- Ties two spray pumps, a flow meter and an electronics box together under a drone's tank.
- Datum: the sump's axis, at the level of the feet. x is sideways, y rearward.
- Pump feet: M4 threads from below at x = ±78 and ±110, y = 0.
- Flow meter foot: M4 threads at x = ±25, y = 58.
- Box: 96 by 58 mm, stands on top, centred at y = 116. Its two M3 screws come down at x = ±33, and a drain opens below it at y = 93.
- A strainer plug, 36 mm across, hangs at the datum and is unscrewed downward by hand.
- Pumps weigh 0.3 kg each, the meter 0.16 kg, the box about 0.2 kg. Flight loads reach 3 g.
- Wet with crop chemicals. 30,000 a year.

All the feet lie in one plane, so a flat plate does it. I blank it from 3 mm 5052-H32, which resists corrosion well, with no bends.

The plan is a U. Two arms reach forward to the pump feet, and the open middle keeps the plate at least 36 mm behind the sump's axis, so fingers get round the strainer. Behind, the plate narrows toward the box. The M4 screws pass 4.5 mm holes, and the box's screws thread into 3 mm of sheet, six turns of M3.

A window, 60 by 32 mm, lies under the box's drain, so that water falls through and doesn't stand on the plate. It also leaves the weakest section, about 48 mm of metal. There the box at 3 g, 6 N on an arm of under 60 mm, gives at most 5 MPa. The thickness is set by the threads and by vibration, not by strength.

CAD program (build123d, mm):

```python
"""Pump bracket."""

from functools import cache
from build123d import *

SIDES = (1, -1)
PUMP_FROM = 30
METER_Y = 58
PUMP_SHEET = 3
SPRAY_SCREW = (33, 0)
CUT = Mode.SUBTRACT
HERE = Location()


def rect(width, height, radius=0, at=((0, 0),)):
    with BuildSketch() as drawn, Locations(*at):
        RectangleRounded(width, height, radius) if radius else Rectangle(width, height)
    return drawn.sketch


def disc(diameter, at=((0, 0),)):
    with BuildSketch() as drawn, Locations(*at):
        Circle(diameter / 2)
    return drawn.sketch


def outline(points):
    """A polygon; a third number rounds that corner."""
    clockwise = sum(a[0] * b[1] - a[1] * b[0] for a, b in zip(points, [*points[1:], points[0]])) < 0
    with BuildSketch() as drawn:
        Polygon(*[p[:2] for p in (points[::-1] if clockwise else points)], align=None)
        for x, y, radius in (p for p in points if len(p) == 3):
            fillet(drawn.vertices().sort_by_distance((x, y, 0))[0], radius)
    return drawn.sketch


def pad(sketch, z0, z1, draft=0, on=HERE, mode=Mode.ADD):
    """Extrudes the sketch from z0 to z1, narrowing by the draft."""
    solids = extrude(sketch, abs(z1 - z0), dir=(0, 0, 1), mode=Mode.PRIVATE).solids()
    if draft:
        solids = [s.draft(s.faces().sort_by(Axis.Z)[1:-1], Plane.XY, draft) for s in solids]
    add([on * Pos(0, 0, z0) * (s if z1 > z0 else s.mirror(Plane.XY)) for s in solids], mode=mode)


def handed(points, hand):
    return [(hand * p[0], *p[1:]) for p in points]


PUMP_FEET = [(s * (PUMP_FROM + z), 0) for s in SIDES for z in (48, 80)]
METER_FEET = [(s * 25, METER_Y) for s in SIDES]
SPRAY_FEET = [(s * SPRAY_SCREW[0], METER_Y + 58) for s in SIDES]


@cache
def make_pump_bracket():
    half = [(40, 36, 6), (62, -12, 6), (120, -12, 6), (120, 14, 6), (62, 70, 10), (44, METER_Y + 70, 6)]
    with BuildPart() as part:
        pad(outline(half + handed(half, -1)[::-1]), -PUMP_SHEET, 0)
        for holes in (disc(4.5, PUMP_FEET + METER_FEET), disc(3, SPRAY_FEET), rect(60, 32, 8, [(0, METER_Y + 30)])):
            pad(holes, -PUMP_SHEET, 0, mode=CUT)
    return part.part


result = make_pump_bracket()
```
